- The foot of a dock hoist: it lies on the deck and holds the hoist's upright fixing. One per hoist, 500 a year.
- Datum: the middle of its front edge, which lies at the deck's edge.
- An upright plate, 254 mm wide and 12.7 mm thick, is welded on along the front edge. Behind it a hollow brace is welded on, up to 259 mm wide and ending 262 mm from the front edge.
- The deck takes 1/2 in bolts. At least four are used, and the installer needs a choice of places to miss the joists.
- Room on the deck: 350 mm back, 480 mm along the edge.
- Load: 4,450 N, 777 mm in front of the edge, which tips the hoist forwards.
- Rain and spray; water must not stand inside the brace.

Tipping forwards lifts the rear of this part, so the rear bolts should stand well back. I put them 295 mm from the edge, where the pair holds 4,450 × 777 / 295 = 11.7 kN.

The part is a laser-cut plate of 6061-T6, 315 × 419 mm. Between the brace's end and the rear bolts it bends over 33 mm. At 12.7 mm thick that gives about 34 MPa across the full width. A 6.35 mm plate would see four times as much, right beside a weld that has softened it.

Eight 14.3 mm holes give the installer his choice. Three pairs stand 170 mm off centre, outside the brace and its beads; the rear pair is 130 mm off centre, behind it. A ninth hole in the middle vents and drains the brace. The corners have 16 mm radii, since people walk past barefoot.

CAD program (CadQuery, mm):

```python
"""Dock base."""

import cadquery as cq

IN = 25.4
DOCK_L = 315
DOCK_W = 419
DOCK_T = IN / 2
DOCK_R = 16
DOCK_HOLE = 14.3  # for 1/2-13 UNC bolts through the dock
DOCK_HOLES = [(-x, side * y) for x, y in ((43, 170), (96, 170), (238, 170), (295, 130)) for side in (-1, 1)]

result = (
    cq.Workplane("XY")
    .box(DOCK_L, DOCK_W, DOCK_T, centered=(True, True, False))
    .translate((-DOCK_L / 2, 0, -DOCK_T))
    .edges("|Z")
    .fillet(DOCK_R)
    .cut(
        cq.Workplane("XY")
        .pushPoints([*DOCK_HOLES, (-DOCK_L / 2, 0)])  # the middle hole vents and drains the brace
        .circle(DOCK_HOLE / 2)
        .extrude(-DOCK_T)
    )
)
```
